In a hair straightener, this piece closes the inner side of the swinging arm and keeps hair out of the opening spring. Sizes in mm; x from the cord end, depths from the arm's rim.
- The shell is 28 wide, starts at x 44.3, and has a step 1 inside its skin, 1.6 deep. The plate unit begins at x 157.9.
- Spring: Ø7.4 outside, Ø6 inside, at x 71, seated 8.9 deep, 12 N.
- The fixed arm's guard, 14 wide with a round front R7 about x 69.5, enters up to 8.6 deep when shut. Its top slopes 16.5° toward the rear. The arm opens 15° about x 34, depth 3.2. When it is shut, the two arms' rims are 4.4 apart.
- Screws 2.2 × 8: one from outside at x 71, head seat 11.3 deep, through a floor 1.2 thick; one at x 151.5 into a boss 5.6 deep.
- It retains the plate unit's tab, 8 wide, 4 deep, at x 155.7–157.9; up to 155 °C there.
- Two Ø1.1 leads pass beneath.
- 200,000 a year.

The guard needs somewhere to go when the arm shuts, so the panel dips into a cup 8.9 mm deep with 0.5 to 0.7 mm of play at the guard's front and sides. The cup's 1.2 mm floor rests on the shell, where the outside screw pulls it down.

One post does two jobs: it takes that screw, and at 4.4 mm across its tip it centres the spring. The cup's rear is a ramp that clears the guard's sloping top and leaves room beneath for the leads.

Round the front and sides of the cup's mouth a shroud stands 4 mm out toward the fixed arm, so that it still overlaps the guard when the arm is open.

The panel is 1.6 mm thick and lies flush in the shell's step. At the front, a 1.2 mm wall reaches 4 mm deep and holds the tab, and a well sinks the second screw. All of it draws in one direction, so it is injection moulded in glass-filled PBT, which bears the heat beside the plate.

The part in OpenSCAD (millimetres):

```openscad
// Short inner cover.

$fn = 96;

DEPTH = 15;
WIDTH = 28;
WALL = 1.8;
THIN = 1.2;
PLAY = 0.1;
LIP = 1;  // the step in the shell's rim that takes this cover
REBATE = 1.6;
DRAFT = 1;
SHELL_DRAFT = 1.5;
ROOT_R = 0.5;  // at the foot of bosses
SHORT_START = 44.3;
SPRING_X = 71;
CUP_RAMP = [46.5, 64];
SHROUD_X = 69.5;
SHROUD_R = 7;
SHROUD_PLAY = 0.45;
OUTER_SHROUD_H = 4;
CAP_WELL = 3.7;
SCREW_L = 8;
PILOT = 1.75;
CLEAR = 2.5;
BOSS_D = 4.6;
WELL_D = 4.8;
FRONT_SCREW_X = 151.5;
SCREW_SEAT = -4.4;
PLATE_X = 199;
PLATE_L = 72;
BLOCK_L = 4.8;
PLATE_PLAY = 0.3;
TAB_TOP = -4;
TAB_W = 8;
CAP_SEAT = CAP_WELL - DEPTH;
CUP_DEEP = -CAP_SEAT - 2 * THIN;  // from the screw head's seat, less the shell's floor and the cup's own
CARRIER_L = PLATE_L + 2 * (PLATE_PLAY + BLOCK_L);
INNER_END = PLATE_X - CARRIER_L / 2 - 4 * PLAY;
eps = 0.01;

inside = SHROUD_R + SHROUD_PLAY;
start = SHORT_START + LIP + 4 * PLAY;

// A drafted boss or well on the centre line, d across at its end.
// Its root runs on by eps, into or out of the face that it stands on.
module post(x, d, root, end) {
    height = abs(end - root) + eps;
    translate([x, 0, end])
        rotate([end > root ? 180 : 0, 0, 0])
            cylinder(h = height, r1 = d / 2, r2 = d / 2 + height * tan(DRAFT));
}

// A drafted boss under the panel, with a fillet at its foot.
module filleted_post(x, d, root, end) {
    steps = 16;
    z = -REBATE - ROOT_R;
    r = d / 2 + (z - end) * tan(DRAFT) + ROOT_R / cos(DRAFT);
    translate([x, 0, 0])
        rotate_extrude()
            polygon(concat(
                [[0, root], [0, end], [d / 2, end]],
                [for (i = [0:steps])
                    let (t = 180 - DRAFT - (90 - DRAFT) * i / steps)
                    [r + ROOT_R * cos(t), z + ROOT_R * sin(t)]],
                [[r, root]]
            ));
}

module bore(x, d, z0, z1) {
    translate([x, 0, z0])
        cylinder(h = z1 - z0, d = d);
}

module brick(x0, x1, width, z0, z1) {
    translate([x0, -width / 2, z0])
        cube([x1 - x0, width, z1 - z0]);
}

// An arm's solid form between start and end, inset from its skin.
module arm_hull(inset, start, end) {
    a = SHELL_DRAFT;
    steps = 64;
    radius = (WIDTH / 2 - DEPTH * tan(a)) / (1 / cos(a) - tan(a));
    r = radius - inset;
    side = r * cos(a);
    low = radius - DEPTH - r * sin(a);
    translate([start, 0, 0])
        rotate([90, 0, 90])
            linear_extrude(end - start)
                polygon(concat(
                    [[low * tan(a) - side, 0], [side - low * tan(a), 0]],
                    [for (i = [0:steps])
                        let (t = -a - (180 - 2 * a) * i / steps)
                        [r * cos(t), radius - DEPTH + r * sin(t)]]
                ));
}

// The panel, the wall over the plate unit's tab and a screw well.
module inner_cover(start) {
    difference() {
        union() {
            intersection() {
                arm_hull(LIP + PLAY, start, INNER_END);
                brick(start - 1, INNER_END + 1, 2 * WIDTH, -REBATE, 1);
            }
            brick(INNER_END - THIN, INNER_END, 2 * TAB_W, TAB_TOP, -REBATE + eps);
            filleted_post(FRONT_SCREW_X, WELL_D + 2 * THIN, -REBATE + PLAY, SCREW_SEAT - THIN);
        }
        post(FRONT_SCREW_X, WELL_D, 0, SCREW_SEAT);
        bore(FRONT_SCREW_X, CLEAR, -DEPTH, 0);
    }
}

// A drafted form with a round front, from its root at z0 to z1.
module shroud(radius, start, z0, z1) {
    d = 2 * (radius - abs(z1 - z0) * tan(DRAFT));
    hull()
        for (x = [start, SHROUD_X])
            post(x, d, z0, z1);
}

// The hollow that the fixed arm's guard enters, grown by a wall.
module cup(grow) {
    slope = atan2(-CUP_DEEP, CUP_RAMP[0] - CUP_RAMP[1]);
    difference() {
        shroud(inside + grow, SHORT_START, 0, -CUP_DEEP - grow);
        // below the ramp
        translate([CUP_RAMP[0], 0, 0])
            rotate([0, slope, 0])
                translate([-2 * WIDTH, -WIDTH / 2, grow])
                    cube([4 * WIDTH, WIDTH, DEPTH]);
    }
}

module guard() {
    difference() {
        union() {
            difference() {
                shroud(inside + THIN, SHORT_START - 1, 0, OUTER_SHROUD_H);
                shroud(inside + 1.5 * PLAY, SHORT_START - 2, OUTER_SHROUD_H, 0);
            }
            intersection() {
                cup(THIN);
                arm_hull(WALL + 2 * PLAY, SHORT_START - 1, INNER_END);
            }
        }
        brick(0, start, WIDTH, -DEPTH, DEPTH);
    }
}

module cover() {
    difference() {
        union() {
            difference() {
                union() {
                    inner_cover(start);
                    guard();
                }
                cup(0);
            }
            post(SPRING_X, BOSS_D - 2 * PLAY, -CUP_DEEP, CAP_SEAT + SCREW_L + 1.5);  // the boss is the spring's spigot too
        }
        bore(SPRING_X, PILOT, -DEPTH, CAP_SEAT + SCREW_L + 0.6);
    }
}

cover();
```
